- The eye band of a toy robot: it glows from one lamp behind it, and the lamp itself should not be seen.
- Datum: the upright plane through the neck axis, on the midline, level with the opening's lower edge.
- Opening in the head's front shell: 34.6 wide at the bottom, 36.8 at the top, 22.7 high, corner radius 3. It widens inward by 1° a side. The shell is 1.6 thick.
- The shell's outer face on the midline lies 23.1 ahead at the lower edge, 24.5 at mid-height and 21.7 at the upper edge. It curves back to about 17 at the sides, and to 14 at the upper corners.
- Lamp: a diffused, wide-angle LED, 3 across, on the neck post. Its tip is 3 ahead and 11.3 up. In walking, head and lamp turn together, 15° each way; by hand a child can turn the head right round, and the lamp stays. Keep 12 round the neck axis free for the post and the lamp's leads.
- A child will push on the visor and pick at its edges; it must not come out forward.
- 100,000 a year.

Light has to pass and fingers will press, so this is tinted polycarbonate, injection moulded to the head's double curve. The pane is 2.1 thick and lies 0.1 below the shell's face, where a fingernail finds little edge. It has 0.1 of play all round in the opening.

As the opening widens inward, the visor goes in from behind. Two tabs, each 24 wide and 1.3 thick, reach about 2 behind the shell above and below the opening. A pull from outside therefore bears on the shell and not on the bond alone. The tabs stand 0.08 off the shell's inside, which is the bond line.

A push inward bears on that bond alone, and this sets the tabs' width. A thumb's 50 N, 16 off the midline, bears on two laps 2 high and 24 long. Spread evenly it is 50 / 96 = 0.5 MPa; its tipping, 50 x 16 = 800 N mm, adds 2.1, which makes 2.6 MPa at their near ends, where glue peels. With tabs 14 wide it would be about 7 MPa.

The inner face is spark-textured in the mould. It spreads the lamp's light over the pane and hides the lamp, with no separate diffuser. With the head turned far round by hand, the lamp no longer faces the pane, and the band dims. The sides run back to 10.5 ahead of the datum plane. They stand 16 off the midline there, 19 from the neck axis, and so clear the space that the neck needs.

The model, in FreeCAD:

```python
"""Visor. Its inner face is spark-textured, which spreads the light and hides the lamp.
Drawn in its place on the robot: ahead is -y, and z = 0 is the floor, 208.3 below the datum."""

import math
import FreeCAD as App
import Part
from FreeCAD import Vector

WALL = 1.6
DRAFT = 1
GLUE = 0.08  # the bond line between tabs and shell
HEAD = [(191, 23, 24.5, 2.4), (218.5, 23, 24.5, 2.5), (243.5, 23, 24.5, 2.4)]  # z, half width, depth, power
HEAD_DOMES = (26, 23.5)
VISOR, VISOR_BACK = [(17.3, 208.3, 3), (18.4, 231, 3)], 10.5
OVERRUN = 0.3


def tan(degrees):
    return math.tan(math.radians(degrees))


def rect(x0, x1, z0, z1, r=0):
    return [(x0, z0, r), (x1, z0, r), (x1, z1, r), (x0, z1, r)]


def even_sided(half):
    """A symmetric outline from its right half."""
    return [*half, *[(-x, z, r) for x, z, r in reversed(half)]]


def contour(points, depth, grow=0.0):
    """A closed wire at y = -depth through convex corners (x, z, radius), moved outward by grow."""
    at = [Vector(x, -depth, z) for x, z, r in points]
    corners = []
    for k, p in enumerate(at):
        a = (p - at[k - 1]).normalize()
        b = (at[(k + 1) % len(at)] - p).normalize()
        p = p + Vector(a.z + b.z, 0, -a.x - b.x) * (grow / (1 + a.dot(b)))
        if not points[k][2]:
            corners.append((p,))
            continue
        r = max(points[k][2] + grow, 0.1)
        half = math.acos(a.dot(b)) / 2
        middle = p + (b - a).normalize() * (r * (1 / math.cos(half) - 1))
        corners.append((p - a * (r * math.tan(half)), middle, p + b * (r * math.tan(half))))
    edges = []
    for this, following in zip(corners, corners[1:] + corners[:1]):
        if len(this) > 1:
            edges.append(Part.Arc(*this).toShape())
        edges.append(Part.LineSegment(this[-1], following[0]).toShape())
    return Part.Wire(edges)


def prism(points, start, end, grow=0.0):
    """The outline drawn forward from y = -start to y = -end; it narrows on the way by the draft."""
    first = contour(points, start, grow)
    last = contour(points, end, grow - (end - start) * tan(DRAFT))
    return Part.makeLoft([first, last], True, True)


def spline(points, first, last):
    """A cubic spline through points at unit steps, with these derivatives at its ends."""
    n = len(points) - 1
    d = [first, *[Vector() for _ in range(n - 1)], last]
    for _ in range(40):
        for i in range(1, n):
            d[i] = ((points[i + 1] - points[i - 1]) * 3 - d[i - 1] - d[i + 1]) * 0.25
    poles = [points[0], points[0] + first * (1 / 3)]
    for i in range(1, n):
        bend = (points[i + 1] - points[i]) * 3 - d[i] * 2 - d[i + 1]
        poles.append(points[i] - bend * (1 / 3))
    poles += [points[n] - last * (1 / 3), points[n]]
    curve = Part.BSplineCurve()
    curve.buildFromPolesMultsKnots(poles, [4] + [1] * (n - 1) + [4], [float(i) for i in range(n + 1)], False, 3)
    return curve.toShape()


def section(z, half, front, n, slope):
    """The front half of the head's outline at height z. n: 2 an ellipse, 3 full, 6 nearly square.
    It leans in from the parting by slope, the draft."""
    high = front + OVERRUN
    lean = min(slope * high, 0.6 * half)
    fine = []
    for k in range(201):
        t = k * math.pi / 200
        r = abs(math.sin(t)) ** (2 / n) if 0 < k < 200 else 0
        across = math.copysign(abs(math.cos(t)) ** (2 / n), math.cos(t))
        fine.append(Vector(-(half - lean * r) * across, OVERRUN - high * r, z))
    run = [0.0]
    for a, b in zip(fine, fine[1:]):
        run.append(run[-1] + (b - a).Length)
    points, i = [fine[0]], 0
    for k in range(1, 12):
        s = run[-1] * k / 12
        while run[i + 1] <= s:
            i += 1
        points.append(fine[i] + (fine[i + 1] - fine[i]) * ((s - run[i]) / (run[i + 1] - run[i])))
    points.append(fine[-1])
    ways = [Vector(lean, way * high, 0).normalize() * (run[-1] / 12) for way in (-1, 1)]
    return Part.Wire([spline(points, *ways), Part.LineSegment(points[-1], points[0]).toShape()])


def rounded(s, depth):
    """Rows that close the end s over depth with a dome."""
    z, half, front, n = s
    return [
        (z + depth * (1 - math.sqrt(1 - f * f)), half * f, front * f, n)
        for f in (0.12, 0.2, 0.3, 0.4, 0.5, 0.6, 0.7, 0.8, 0.87, 0.93, 0.97, 0.99, 1)
    ]


def even(rows, count):
    """Rows at even steps, on curves that pass through the given ones and never overshoot them."""
    steps = [math.hypot(b[0] - a[0], max(abs(b[1] - a[1]), abs(b[2] - a[2]))) for a, b in zip(rows, rows[1:])]
    rates = [[(v - u) / h for u, v in zip(a, b)] for a, b, h in zip(rows, rows[1:], steps)]
    slopes = [rates[0]]
    for a, b in zip(rates, rates[1:]):
        slopes.append([2 * p * q / (p + q) if p * q > 0 else 0 for p, q in zip(a, b)])
    slopes.append(rates[-1])
    out = []
    for i in range(count):
        s, k = i * sum(steps) / (count - 1), 0
        while k < len(steps) - 1 and s > steps[k]:
            s, k = s - steps[k], k + 1
        t, h = s / steps[k], steps[k]
        out.append([
            (1 + 2 * t) * (1 - t) ** 2 * a + t * (1 - t) ** 2 * h * p + t * t * (3 - 2 * t) * b + t * t * (t - 1) * h * q
            for a, b, p, q in zip(rows[k], rows[k + 1], slopes[k], slopes[k + 1])
        ])
    return out


def head_loft(wall, count=20):
    """The front half of the head, wall inside its surface; it runs past the parting at y = 0."""
    low, middle, top = [(z, half - wall, front - wall, n) for z, half, front, n in HEAD]
    low = (low[0] + wall, *low[1:])
    top = (top[0] - wall, *top[1:])
    rows = [*rounded(low, HEAD_DOMES[0] - wall), middle, *reversed(rounded(top, wall - HEAD_DOMES[1]))]
    rows, wires = even(rows, count), []
    for k, r in enumerate(rows):
        a, b = rows[max(k - 1, 0)], rows[min(k + 1, count - 1)]
        steep = min(math.hypot(1, abs(b[1] - a[1]) / (b[0] - a[0])), 4)
        wires.append(section(*r, tan(1.5) * steep))
    return Part.makeLoft(wires, True, False, False, 8)


def visor_opening(grow=0.0, start=1):
    return prism(even_sided(VISOR), start, 28, grow + (18 - start) * tan(DRAFT))


def visor_room(depth, rim):
    """The hollow behind the pane, between two side rims."""
    (x0, z0, _), (x1, z1, _) = VISOR
    sides = even_sided([(x0 - rim - 0.3, z0 - 7, 0), (x1 - rim + 0.3, z1 + 7, 0)])
    return head_loft(depth).common(prism(sides, 6, 28, 0.2))


visor = head_loft(0.1).common(visor_opening(-0.1, VISOR_BACK))
visor = visor.cut(visor_room(2.2, 1.4))
tabs = [prism(rect(-12, 12, *z, 0.8), VISOR_BACK, 27) for z in ((205.8, 209.8), (229.5, 233.3))]  # wide, as a push near a side peels their bond
skin, inside = head_loft(WALL + GLUE), head_loft(3)
visor = visor.multiFuse([skin.common(t).cut(inside) for t in tabs])

result = visor.removeSplitter()
Part.show(result)
```
